A crane lifts each switchgear panel, up to 700 kg, by four M12 eye bolts, two along each side of the roof. The roof edge there is only a galvanised flange, 40 mm wide and 2.5 mm thick, bent inward with a 2.5 mm inside radius. Design the piece under it that takes two eyes and passes their pull into the flange. Four slings never pull quite alike, so only three are counted on: 700 × 9.81 / 3 = 2.3 kN per eye.

From the panel's centre (x) and front (y), the wall's outer face is at x 400 and the eyes stand at x 376, y 490 and 1,170. M6 roof screws reach 7.5 mm below the flange at x 376, y 400, 722.5 and 1,290. A cross wall near y 700 leaves 13 mm of height under the flange. The piece must also serve the left side, which is a mirror image. Dry indoor air; 2,000 a year.

A 2.5 mm flange would give an M12 eye only 2.5 / 1.75 = 1.4 turns of thread. A 35 × 12 mm flat bar welded under it gives 12 / 1.75 = 6.9 turns and still fits the 13 mm of height.

The bar is 820 mm long, from y 420 to 1,240. It holds both eyes, runs 70 mm past each to spread the pull along the sheet, and ends short of the roof screws at y 400 and 1,290. The screw between them gets an 8 mm clearance hole. The outer edge stays 2.5 mm off the wall, clear of the flange's bend.

Mild steel S235 welds easily, and the bar needs only sawing, drilling and tapping. All holes go right through, so the same bar turned over fits the left side. Welding burns off the zinc, so bar and seams get zinc-rich paint afterwards.

CAD program (build123d, mm):

```python
"""Eye doubler. Welded under the roof flange of a side, it takes the lifting eyes and spreads their pull along the sheet."""

from build123d import *

FRAME_T = 2.5
WIDTH = 800
DEPTH = 1415
HALF = WIDTH / 2
INNER = HALF - FRAME_T
ROOF_Z = 1905
LV_DEPTH = 380
WALL_Y = 700  # contact wall
WALL_BACK = WALL_Y + FRAME_T
BUS_WALL_Y = 1270
EYE_X, EYE_YS = 376, (490, 1170)
DOUBLER, DOUBLER_YS = (35, 12), (420, 1240)
FLAPS = {"breaker": (LV_DEPTH, WALL_BACK), "busbar": (WALL_BACK, BUS_WALL_Y), "cable": (BUS_WALL_Y, DEPTH), "rear": (WALL_BACK, DEPTH)}  # front, rear
FLAP_HINGE = 20
CUT = Mode.SUBTRACT


def push(sketch, axis, start, end, mode=Mode.ADD):
    """Extrudes a sketch along an axis, from start to end."""
    low, high = sorted((start, end))
    plane = {"X": Plane.YZ.offset(low), "Y": Plane.XZ.offset(-high), "Z": Plane.XY.offset(low)}[axis]
    extrude(plane * sketch, high - low, dir=plane.z_dir, mode=mode)


def rounds(axis, start, end, d, points=((0, 0),), mode=Mode.ADD):
    with BuildSketch(mode=Mode.PRIVATE) as sketch:
        with Locations(*points):
            Circle(d / 2)
    push(sketch.sketch, axis, start, end, mode)


def holes(axis, start, end, d, points=((0, 0),)):
    rounds(axis, start, end, d, points, CUT)


def pads(axis, start, end, size, points=((0, 0),), radius=0, mode=Mode.ADD):
    with BuildSketch(mode=Mode.PRIVATE) as sketch:
        with Locations(*points):
            RectangleRounded(*size, radius) if radius else Rectangle(*size)
    push(sketch.sketch, axis, start, end, mode)


DOUBLER_AT = (INNER - FRAME_T - DOUBLER[0] / 2, ROOF_Z - FRAME_T - DOUBLER[1] / 2)
DOUBLER_HOLES = [(12, y) for y in EYE_YS] + [(8, FLAPS["busbar"][0] + FLAP_HINGE)]  # M12 for the eyes; room for a flap screw

with BuildPart() as part:
    pads("Y", *DOUBLER_YS, DOUBLER, [DOUBLER_AT])
    for d, y in DOUBLER_HOLES:
        holes("Z", ROOF_Z - 20, ROOF_Z, d, [(EYE_X, y)])

result = part.part
```
